- Closes the underside of a robot's cast base and carries the electronics inside it.
- Datum: shoulder axis, table face z = 0, x to the rear. The base has a recess 5.5 mm deep from z = 0, x −74.4 to 149.9, y ±80.4, corner radius 8.9, with M4 threads at (0, ±73.5), (135, ±73.5) and (−52, ±52).
- Nothing may touch the table, which lies at z = 0.
- Circuit board: four posts, 51 × 49 mm apart, centred at (108, −33).
- Cell holder: M3 screws at (90, 16.8) and (126, 47.2). Connector: M3 at (66, −9) and (66, 53).
- Cable anchor: M4 at (55, −47.5) and (65, −47.5); someone may tug it with 50 N.
- It must be earthed through the base. 1,000 a year, no tool money.

A flat plate with holes needs no tool if it is laser cut, so I take DC01 sheet and drill and tap it afterwards. Thickness is squeezed from two sides. The M3 screws want at least one diameter of thread, 3 mm. Below the plate, button-head M4 screws need 2.2 mm. At 3 mm thick and seated at the top of the recess, the plate leaves 2.5 mm, so the heads stay 0.3 mm off the table.

The outline is 223.5 × 160 mm with 8.5 mm corners, 0.4 mm smaller than the recess all round. Six clearance holes of 4.5 mm match the base. The small fittings screw into threads in the plate itself, so there are no loose nuts under it; the board's posts clinch into 4.2 mm holes. Zinc plating keeps the surface conductive where it lies on the base's bare seat.

CAD program (FreeCAD, mm):

```python
"""Base floor. x and y are from the shoulder axis; z = 0 is the plate's underside, 2.5 above the table."""

import FreeCAD as App
import Part
from FreeCAD import Vector

CLEAR = {3: 3.4, 4: 4.5, 5: 5.5, 6: 6.6, 8: 9, 10: 11}  # ISO 273 medium


def pairs(y, *xs):
    return [(x, side * y) for x in xs for side in (-1, 1)]


def shifted(at, places):
    return [(at[0] + x, at[1] + y) for x, y in places]


FLOOR_FRONT = -74
FLOOR_BACK = 149.5
FLOOR_W = 160
FLOOR_T = 3
FLOOR_R = 8.5
FLOOR_AT = pairs(73.5, 0, 135) + pairs(52, -52)
BOARD_AT = (108, -33)
BOARD_HOLES = pairs(24.5, -25.5, 25.5)
HOLDER_AT = (108, 32)
CELL_PITCH = 15.2
HOLDER_HOLES = [(-18, -CELL_PITCH), (18, CELL_PITCH)]
BLOCK_AT = (66, 22)
BLOCK_HOLES = pairs(31, 0)
# Like holes: diameter, places
FLOOR_MOUNTS = (3, shifted(HOLDER_AT, HOLDER_HOLES) + shifted(BLOCK_AT, BLOCK_HOLES))
STANDOFF_D = 4.2
STANDOFF_HOLES = (STANDOFF_D, shifted(BOARD_AT, BOARD_HOLES))
ANCHOR_AT = (60, -12.5)
POST_SCREWS_Y = -35
ANCHOR_TAPS = (4, shifted(ANCHOR_AT, [(x, POST_SCREWS_Y) for x in (-5, 5)]))


def drill(part, *groups):
    """Cuts the holes into the part."""
    tools = [Part.makeCylinder(d / 2, FLOOR_T, Vector(x, y, 0)) for d, places in groups for x, y in places]
    return part.cut(tools)


def base_floor_blank():
    blank = Part.makeBox(FLOOR_BACK - FLOOR_FRONT, FLOOR_W, FLOOR_T, Vector(FLOOR_FRONT, -FLOOR_W / 2, 0))
    corners = [e for e in blank.Edges if e.BoundBox.ZLength > FLOOR_T / 2]
    blank = blank.makeFillet(FLOOR_R, corners)
    return drill(blank, (CLEAR[4], FLOOR_AT))


result = drill(base_floor_blank(), FLOOR_MOUNTS, STANDOFF_HOLES, ANCHOR_TAPS)
Part.show(result)
```
